- Front end of a servo motor: bolts it to the machine and carries the shaft's front bearing.
- Datum: mounting face z = 0, z toward the motor, on the shaft's axis.
- Machine: 95 mm register for a j6 pilot up to 3 mm high; four M8 bolts on a 115 mm circle, on the diagonals. Only the pilot and shaft may stand proud of the face.
- Motor housing: 98.3 mm square, with its corners cut back to 31.8 mm from the axis in x and y, which leaves room for the M8 bolts' heads behind the shield; front face at z 10.2, bore 89; M4 threads at (±45.1, ±26.8) and (±26.8, ±45.1).
- Bearing 47 x 14 from z 8, fixed both ways; behind it a 0.3 mm shim and a 47 x 1.75 bore circlip.
- The winding starts at z 28.8.
- Loads: 604 N radial at the bearing, 19.8 N m, a 7.3 kg motor.
- About 120 °C, dusty; the housing joint is sealed.
- 10,000 a year.

The shield needs a true bearing seat inside a ribbed plate, so it is die cast in A380 and turned only where it fits. The 47.02 mm seat and the 88.93 mm spigot are turned in one chucking, and the pilot from that spigot, so all three run true to each other.

The seat ends at a shoulder between 42 and 47 mm, and a 49.5 mm groove takes the circlip. The hub round it is 56 mm across, which leaves 4.5 mm of wall, 3.25 at the groove, and stops at z 28, short of the winding.

The eight housing screws go in from the front. Their heads, 4 mm high, lie in notches 5.5 mm deep, below the mounting face, with 4.7 mm of metal under them.

Ring pockets in the face bring the web to 3.5 mm, so it casts soundly. Ribs on the diagonals carry load from the hub toward the bolts. The spigot's groove squeezes a 1.5 mm O-ring to 1.2.

The model, in build123d:

```python
"""Front shield."""

import functools
import math
from build123d import *

SQUARE = 98.3
HALF = SQUARE / 2
FLANGE_T = 10.2
STOCK = 0.5  # on cast faces that are machined
DRAFT = 1.5  # outside of the castings
CORE_DRAFT = 2.5  # on cores
CAST_R = 0.6  # in corners that are turned out afterwards
LEAD_IN = 0.5  # chamfer on seats and spigots
SPIGOT_PLAY = 0.07
CLEAR = {2.5: 2.9, 3: 3.4, 4: 4.5, 5: 5.5}  # clearance holes
BOLT_CIRCLE = 115
BOLT_HOLE = 10
PILOT_D, PILOT_H = 95, 2.7  # j6
EAR_R, SPOT_D, SPOT_DEPTH = 8, 14.5, 0.3  # the ears, and the spot faces for the bolts' heads
BOLTS = [(BOLT_CIRCLE / 2, 45 + 90 * k) for k in range(4)]  # radius, angle
TIE_OUT, TIE_ALONG = 45.1, 26.8  # the housing screws' holes
TIE_D = 4
FRONT_TIES = [(sx * a, sy * b) for sx in (1, -1) for sy in (1, -1) for a, b in ((TIE_OUT, TIE_ALONG), (TIE_ALONG, TIE_OUT))]
FRONT_BORE = 89
SPIGOT_L = 6
GLAND_W = 2
GLAND_DEPTH = 1.2
GLAND_LAND = 1.6
NOTCH_DEPTH, NOTCH_R, NOTCH_RUN = 5.5, 4.2, 15
SEAL_BORE = 42  # takes the optional lip seal 20 x 42 x 7
FRONT_BEARING = (20, 47, 14)  # 6204
FRONT_BEARING_Z = 8
FRONT_BEARING_END = FRONT_BEARING_Z + FRONT_BEARING[2]
FRONT_SEAT = FRONT_BEARING[1] + 0.02  # H7: the outer ring is bonded in, and the compound is cured warm
SHIM_T = 0.3
BORE_CLIP_T, BORE_CLIP_GROOVE, BORE_CLIP_SLOT = 1.75, 49.5, 1.85  # DIN 472 47 x 1.75
BORE_CLIP_END = FRONT_BEARING_END + SHIM_T + BORE_CLIP_T
SHIELD_HUB_D, SHIELD_HUB_END, SHIELD_NOSE_D, SHIELD_STEP_Z = 56, 28, 51, 3
POCKET_D, POCKET_FLOOR, SHIELD_BACK, SHIELD_RIB = 88, 7.5, 11, 4
EJECTOR_AT, EJECTOR_ASIDE, EJECTOR_R = 43, 7.5, 2.5  # a pad on each side of a rib
SHIELD_RING_BORE = 81
MIN_Z = (Align.CENTER, Align.CENTER, Align.MIN)


def polar(r, angle):
    return r * math.cos(math.radians(angle)), r * math.sin(math.radians(angle))


def outline(corners, plane=Plane.XY):
    """A sketch through corners (x, y), or (x, y, radius) where they are rounded."""
    with BuildSketch(plane) as sketch:
        with BuildLine():
            Polyline([corner[:2] for corner in corners], close=True)
        make_face()
        for x, y, radius in (corner for corner in corners if len(corner) > 2):
            fillet(sketch.vertices().sort_by_distance((x, y, 0))[0], radius)
    return sketch.sketch


def half_section(corners):
    """Half a section (radius, z), to be revolved about z."""
    return outline(corners, Plane.XZ)


def spigot(bore, root, way):
    """The section of a spigot with its O-ring groove, from its root to its tip."""
    r, tip, floor = (bore - SPIGOT_PLAY) / 2, root + way * SPIGOT_L, bore / 2 - GLAND_DEPTH
    near, far = root + way * GLAND_LAND, root + way * (GLAND_LAND + GLAND_W)
    return [(r, root), (r, near), (floor, near), (floor, far), (r, far), (r, tip - way * LEAD_IN), (r - LEAD_IN, tip)]


def notch_outline():
    """The recess for one shield screw, in the flange's edge."""
    out, ear, floor = HALF + 2, TIE_ALONG + NOTCH_R, TIE_OUT - NOTCH_R
    return [(ear, out), (ear, floor, NOTCH_R - 0.2), (TIE_ALONG - NOTCH_R / 2, floor, NOTCH_R - 0.2), (NOTCH_RUN - 2, out)]


@functools.cache
def shield_casting():
    face, back, nose = -STOCK, FLANGE_T + STOCK, -PILOT_H - STOCK
    ring_end, hub_end, lip = FLANGE_T + SPIGOT_L + STOCK, SHIELD_HUB_END + STOCK, FRONT_BEARING_Z + STOCK
    seat, seal, pilot, ring = FRONT_BEARING[1] / 2 - STOCK, SEAL_BORE / 2 - STOCK, PILOT_D / 2 + STOCK, FRONT_BORE / 2 + STOCK
    with BuildPart() as shield:
        with BuildSketch(Plane.XY.offset(back)):
            RectangleRounded(SQUARE, SQUARE, EAR_R)
        extrude(amount=face - back, taper=DRAFT)
        revolve(half_section([(0, nose), (pilot - 0.15, nose), (pilot, face, CAST_R), (pilot + 0.7, face), (pilot + 0.7, face + 1), (0, face + 1)]), Axis.Z)
        notch = extrude(outline(notch_outline(), Plane.XY.offset(NOTCH_DEPTH)), NOTCH_DEPTH - nose, dir=(0, 0, -1), taper=-CORE_DRAFT, mode=Mode.PRIVATE)
        with PolarLocations(0, 4):
            add([notch, notch.mirror(Plane.YZ)], mode=Mode.SUBTRACT)
        revolve(half_section([(0, back - 1), (ring + 1, back - 1), (ring + 1, back), (ring + 0.2, back, CAST_R), (ring, ring_end), (SHIELD_RING_BORE / 2, ring_end), (SHIELD_RING_BORE / 2 - 0.4, SHIELD_BACK, 1.5),
                         (SHIELD_HUB_D / 2 + 0.6, SHIELD_BACK, 1.5), (SHIELD_HUB_D / 2, hub_end), (0, hub_end)]), Axis.Z)
        # a ring pocket in the face, crossed by ribs on the diagonals, each between two ejector pads
        revolve(half_section([(SHIELD_NOSE_D / 2, nose), (SHIELD_NOSE_D / 2 + 0.3, SHIELD_STEP_Z, 1), (SHIELD_HUB_D / 2, SHIELD_STEP_Z, 0.8), (SHIELD_HUB_D / 2 + 0.3, POCKET_FLOOR, 1.5),
                         (POCKET_D / 2, POCKET_FLOOR, 1.5), (POCKET_D / 2 + 0.5, nose)]), Axis.Z, mode=Mode.SUBTRACT)
        with BuildSketch(Plane.XY.offset(POCKET_FLOOR)):
            with PolarLocations(0, 2, 45, 180):
                Rectangle(POCKET_D + 2, SHIELD_RIB)
            with PolarLocations(EJECTOR_AT, 4, 45), Locations((0, EJECTOR_ASIDE), (0, -EJECTOR_ASIDE)):
                Circle(EJECTOR_R + 0.3)
        extrude(amount=-POCKET_FLOOR, taper=CORE_DRAFT)
        revolve(half_section([(0, nose), (seal + 0.2, nose), (seal - 0.25, lip), (seat - 0.35, lip, CAST_R), (seat + 0.25, hub_end), (0, hub_end)]), Axis.Z, mode=Mode.SUBTRACT)
        with Locations(*[(*polar(*bolt), face) for bolt in BOLTS]):
            Cone(BOLT_HOLE / 2 - 0.3, BOLT_HOLE / 2 - 0.8, back - face, align=MIN_Z, mode=Mode.SUBTRACT)
    return shield.part


SHIELD_BORE = [  # from the inside: lead-in, circlip groove, bearing seat, shoulder, seal bore
    (FRONT_SEAT / 2 + LEAD_IN, SHIELD_HUB_END), (FRONT_SEAT / 2, SHIELD_HUB_END - LEAD_IN), (FRONT_SEAT / 2, BORE_CLIP_END), (BORE_CLIP_GROOVE / 2, BORE_CLIP_END),
    (BORE_CLIP_GROOVE / 2, BORE_CLIP_END - BORE_CLIP_SLOT), (FRONT_SEAT / 2, BORE_CLIP_END - BORE_CLIP_SLOT), (FRONT_SEAT / 2, FRONT_BEARING_Z),
    (SEAL_BORE / 2, FRONT_BEARING_Z), (SEAL_BORE / 2, LEAD_IN - PILOT_H), (SEAL_BORE / 2 + LEAD_IN, -PILOT_H)]

ring_end, between = FLANGE_T + SPIGOT_L, (SHIELD_HUB_D + SHIELD_RING_BORE) / 4
with BuildPart() as shield:
    add(shield_casting())
    turned = [(SQUARE, 0), (PILOT_D / 2, 0), (PILOT_D / 2, LEAD_IN - PILOT_H), (PILOT_D / 2 - LEAD_IN, -PILOT_H), *reversed(SHIELD_BORE),
              (between, SHIELD_HUB_END), (between, ring_end), *reversed(spigot(FRONT_BORE, FLANGE_T, 1)), (SQUARE, FLANGE_T)]
    revolve(half_section(turned), Axis.Z, mode=Mode.INTERSECT)
    with Locations(Plane.XY.offset(FLANGE_T)):
        with Locations(*[polar(*bolt) for bolt in BOLTS]):
            Hole(SPOT_D / 2, SPOT_DEPTH)
            with Locations((0, 0, -SPOT_DEPTH)):
                CounterSinkHole(BOLT_HOLE / 2, BOLT_HOLE / 2 + LEAD_IN, FLANGE_T, 90)
        with Locations(*FRONT_TIES):
            Hole(CLEAR[TIE_D] / 2, FLANGE_T)

result = shield.part
```
